This part joins the magnet ring of a robot joint's motor (36 mm bore, 43 mm outside, 14 mm long, bonded on) to a 19.99 mm shaft that turns at 3,500 rpm and sees up to 0.7 N m. Forward from the magnet ring's rear end, the inner rings of two bearings (20 mm bore, 23.8 mm outside) face each other at -4 and 22.4 mm and are clamped toward one another through this part, and the shaft has two flats at 15.5 mm, at 0° and 180°. A fixed boss, 36 mm outside with a snap ring of 29.6 mm bore in it, ends at -1.5 mm, and a fixed lip of 26.6 mm bore begins at 19.2 mm; the motor is dry and warm inside, and 1,000 hubs are needed a year.

The hub is one turned piece of 6061-T6: a central sleeve, a thin drum for the magnets and a web between them.

The sleeve runs the full 26.4 mm between the bearings, so it is also their spacer. It is 25 mm thick outside, reduced to 23 mm at both ends so that it touches the inner rings only.

The magnet seat is 35.9 mm, which leaves 0.05 mm all round for adhesive, and two 3 mm ports open under the magnets. A 42 mm flange, 1 mm thick, stops the ring and clears the fixed boss by 0.5 mm.

Metal far from the axis slows acceleration. Channels from both ends leave a 1.25 mm drum wall and a 3 mm web with six holes.

Two M2.5 set screws meet the shaft's flats 1.5 mm ahead of the drum, where a key can reach them.

The part in FreeCAD (millimetres):

```python
"""Rotor hub."""

import math
import FreeCAD as App
import Part
from FreeCAD import Vector

EDGE = 0.3
SLIP = 0.02
BOND = 0.1
BALL_BORE = 20
WASHER_H = 1.6
SNAP_T = 1.2
BRIM_RECESS = 2
STATOR_L = 14
MAGNET_BORE = 36
STATOR_DEPTH = 18.5
BOSS_DEPTH = 20
BOSS_MARGIN = 1.3
PLATE_WEB_T = 1.2
PLATE_LIP_T = 1.6
PLATE_PLAY = 0.1  # gap in front of the fixed plate that carries the 26.6 mm lip
DRUM_ID, DRUM_FLANGE_D, DRUM_FLANGE_T, GLUE_PORT_D, GLUE_PORT_Z = 33.4, 42, 1, 3, 3
SLEEVE_D, SLEEVE_END_D, SLEEVE_END_L, ROTOR_SET_Z, ROTOR_SET_ANGLES = 25, 23, 1, -3, (0, 180)
GLUE_PORT_ANGLES = (120, 300)
WEB_DEPTH, WEB_T, WEB_HOLES, WEB_HOLE_D, WEB_HOLE_ANGLE = 5, 3, 6, 3.5, 30
WASHER_Z = BRIM_RECESS - PLATE_PLAY - PLATE_WEB_T + PLATE_LIP_T
FRONT_BEARING_Z = WASHER_Z + WASHER_H
STATOR_Z = -STATOR_DEPTH
SNAP_Z = -BOSS_DEPTH - BOSS_MARGIN - SNAP_T


def polar(radius, angle):
    return radius * math.cos(math.radians(angle)), radius * math.sin(math.radians(angle))


def corners(side):
    """One side of a turned section as (diameter, z) points, with its chamfers worked out."""
    points = []
    for k, (d, z, *size) in enumerate(side):
        if not size:
            points.append((d, z))
            continue
        for next_d, next_z, *_ in (side[k - 1], side[k + 1]):
            share = size[0] / math.hypot((next_d - d) / 2, next_z - z)
            points.append((d + (next_d - d) * share, z + (next_z - z) * share))
    return points


def sides(outside, inside):
    """Outside and bore of a turned section, each from the rear face to the front face, with the chamfers at both faces."""
    return tuple(corners([other[0][:2], *side, other[-1][:2]])[1:-1] for side, other in ((outside, inside), (inside, outside)))


def half_section(outside, inside):
    outer, inner = sides(outside, inside)
    points = [Vector(d / 2, 0, z) for d, z in outer + inner[::-1]]
    return Part.Face(Part.makePolygon(points + points[:1]))


def radial(radius, angle, z):
    """A place on a round face, and the direction pointing outward there."""
    return Vector(*polar(radius, angle), z), Vector(*polar(1, angle), 0)


SLEEVE_REAR, SLEEVE_FRONT = SNAP_Z - STATOR_Z, FRONT_BEARING_Z - STATOR_Z  # the sleeve spaces the two bearings
WEB_PCD, WEB_AT = (SLEEVE_D + DRUM_ID) / 2, STATOR_L - WEB_DEPTH - WEB_T
ROTOR_OUTSIDE = [(SLEEVE_END_D, SLEEVE_REAR), (SLEEVE_END_D, SLEEVE_REAR + SLEEVE_END_L), (SLEEVE_D, SLEEVE_REAR + SLEEVE_END_L, EDGE),
                 (SLEEVE_D, WEB_AT), (DRUM_ID, WEB_AT), (DRUM_ID, -DRUM_FLANGE_T),
                 (DRUM_FLANGE_D, -DRUM_FLANGE_T, EDGE), (DRUM_FLANGE_D, 0), (MAGNET_BORE - BOND, 0), (MAGNET_BORE - BOND, STATOR_L, EDGE),
                 (DRUM_ID, STATOR_L), (DRUM_ID, WEB_AT + WEB_T), (SLEEVE_D, WEB_AT + WEB_T),
                 (SLEEVE_D, SLEEVE_FRONT - SLEEVE_END_L, EDGE), (SLEEVE_END_D, SLEEVE_FRONT - SLEEVE_END_L), (SLEEVE_END_D, SLEEVE_FRONT)]
ROTOR_INSIDE = [(BALL_BORE + SLIP, SLEEVE_REAR, EDGE), (BALL_BORE + SLIP, SLEEVE_FRONT, EDGE)]

hub = half_section(ROTOR_OUTSIDE, ROTOR_INSIDE).revolve(Vector(0, 0, 0), Vector(0, 0, 1), 360)

holes = []
for k in range(WEB_HOLES):
    x, y = polar(WEB_PCD / 2, WEB_HOLE_ANGLE + k * 360 / WEB_HOLES)
    holes.append(Part.makeCylinder(WEB_HOLE_D / 2, WEB_T, Vector(x, y, WEB_AT)))
for a in GLUE_PORT_ANGLES:
    start, outward = radial(WEB_PCD / 2, a, GLUE_PORT_Z)
    holes.append(Part.makeCylinder(GLUE_PORT_D / 2, (MAGNET_BORE - WEB_PCD) / 2, start, outward))
for a in ROTOR_SET_ANGLES:
    start, outward = radial(BALL_BORE / 2 - 1, a, ROTOR_SET_Z - STATOR_Z)
    holes.append(Part.makeCylinder(2.5 / 2, (SLEEVE_D - BALL_BORE) / 2 + 2, start, outward))

result = hub.cut(holes)
Part.show(result)
```
